A seal is needed for air lines that are joined and parted face to face each time a robot changes its gripper. Measured in mm from the floor of its pocket:

- the pocket is Ø17.2, and its rim is at 2.45;
- a screwed-in metal nozzle holds the seal: its Ø8 foot stands on the floor, and its Ø13.8 head spans heights 1.15 to 2.4;
- the opposite aluminium plate closes to 2.75 and has a Ø10.7 countersink in the middle, which the seal must surround.

It must hold dry air at 6 bar from the first touch of pressure, at 5 to 50 °C, through 150,000 couplings a year, and close with little force. It is changed by hand from the front. The maker can spend only a few thousand euros on tooling. Demand is 12,000 a year.

NBR suits dry air, a little grease and this temperature range. The seal is pressed in a two-part mould that parts at the foot, so no flash forms on the lip. The shape opens to one side.

The foot is 1.5 thick, and the nozzle's head presses it to 1.15, which seals and holds it. Its Ø11 hole clears the nozzle's foot.

From the foot rises a wall 1.2 thick and Ø16.6 outside, with 0.2 to the nozzle's head and 0.3 to the pocket. Air inside presses the wall outward until the pocket supports it.

Over its last 1.2 the wall thins to a lip 0.5 wide on Ø15.4, well outside the countersink. The lip stands upright, so the plate squashes it and does not bend it. In NBR of about 70 Shore (5 MPa) its narrow tip keeps the closing force to roughly 50 N, about half the 112 N with which 6 bar on Ø15.4 then pushes the plates apart. The free height is 3.25, so the plate presses the lip by 0.5. That makes contact before any air arrives.

The model, in build123d:

```python
"""Port seal. Its lip stands proud of its pocket, and seals round the opposite plate's countersink."""

from build123d import *

FACE_Z = -0.15  # each aluminium face stands back this far from the plane where the two halves of the coupling meet
POCKET_L = 2.6  # from that plane to the pocket's floor
SEAL_D, SEAL_WALL, SEAL_LIP_W, SEAL_SQUEEZE = 16.6, 1.2, 0.5, 0.5
SEAL_BORE_D, SEAL_FOOT_T, SEAL_LIP_H = 11, 1.5, 1.2


def turned(profile, blends=()):
    """A solid of revolution from (diameter, z) corners; blends lists corners with their radii."""
    with BuildPart() as part:
        with BuildSketch(Plane.XZ) as section:
            Polygon(*[(d / 2, z) for d, z in profile], align=None)
            for (d, z), radius in blends:
                fillet(section.vertices().sort_by_distance((d / 2, z, 0))[0], radius)
        revolve(axis=Axis.Z)
    return part.part


top, middle, inside = POCKET_L - FACE_Z + SEAL_SQUEEZE, SEAL_D - SEAL_WALL, SEAL_D - 2 * SEAL_WALL

result = turned([(SEAL_BORE_D, 0), (SEAL_D, 0), (SEAL_D, top - SEAL_LIP_H), (middle + SEAL_LIP_W, top), (middle - SEAL_LIP_W, top),
               (inside, top - SEAL_LIP_H), (inside, SEAL_FOOT_T), (SEAL_BORE_D, SEAL_FOOT_T)])
```
